- Job: keeps the two halves of a robot's head shell together at the top, and covers the hole there.
- Shell: 3 mm ABS, with a 10.5 mm hole split between the halves. Lower down, the front half has two screws to the frame, and the back half has one, in the middle of its back.
- Inside: a frame with an M4 thread in 4 mm plate. Its top face is 22 mm below the shell's outside.
- Screw: M4 x 30 button head, 7.6 mm across, from above.
- The screw must be tightened firmly without denting or cracking the shell.
- Visible from above; black.
- Taken off whenever the head is opened.
- 200 a year.

A firm screw and a thin shell don't go together, so the cap has to stand on the frame. Its neck is 22 mm long, exactly the distance from frame to shell. The screw's force goes down the neck, and the head only traps the shell. The half-holes are open toward the seam, so the neck can't stop the halves from parting. Their own screws hold them lower down, and from there a top edge can swing away from the seam only if it also rises. The cap's head stops that, and its neck keeps the edges in line.

The neck is 10 mm across and holds both half-holes in line with 0.25 mm to spare. The head is 18 mm across, which covers the 10.5 mm hole by almost 4 mm all round. It is 2.5 mm thick with a bevelled edge.

With 24.5 mm of cap, the M4 x 30 screw reaches 5.5 mm further and fills the frame's thread.

Acetal turns cleanly from bar and is black right through, so repeated removal wears off no paint. A 4.5 mm hole runs through for the screw.

The model, in FreeCAD:

```python
"""Crown cap."""

import FreeCAD as App
import Part
from FreeCAD import Vector

HEAD_Z = 1062
HEAD_R = 132
CROWN_D = 18
CROWN_NECK = 10
FRAME_TOP = 1172
CLEAR = {3: 3.4, 4: 4.5, 5: 5.5, 6: 6.6, 8: 9}
UP = Vector(0, 0, 1)
CROWN_L = HEAD_Z + HEAD_R - FRAME_TOP
CROWN_PROFILE = [(0, 0), (0, CROWN_NECK / 2), (CROWN_L, CROWN_NECK / 2), (CROWN_L, CROWN_D / 2), (CROWN_L + 1, CROWN_D / 2), (CROWN_L + 2.5, CROWN_D / 2 - 2), (CROWN_L + 2.5, 0)]


def drill(part, at, along, d, depth):
    """A round hole in the part that is being built."""
    return part.cut(Part.makeCylinder(d / 2, depth, at, along))


def contour(profile):
    """The edges of a turned profile, x along the axis and y the radius."""
    points = [Vector(r, 0, z) for z, r in profile]
    return Part.makePolygon(points + points[:1])


def turned(profile):
    return Part.Face(contour(profile)).revolve(Vector(0, 0, 0), UP, 360)


part = turned(CROWN_PROFILE)
part = drill(part, Vector(0, 0, 0), UP, CLEAR[4], 2 * CROWN_L)

result = part
Part.show(result)
```
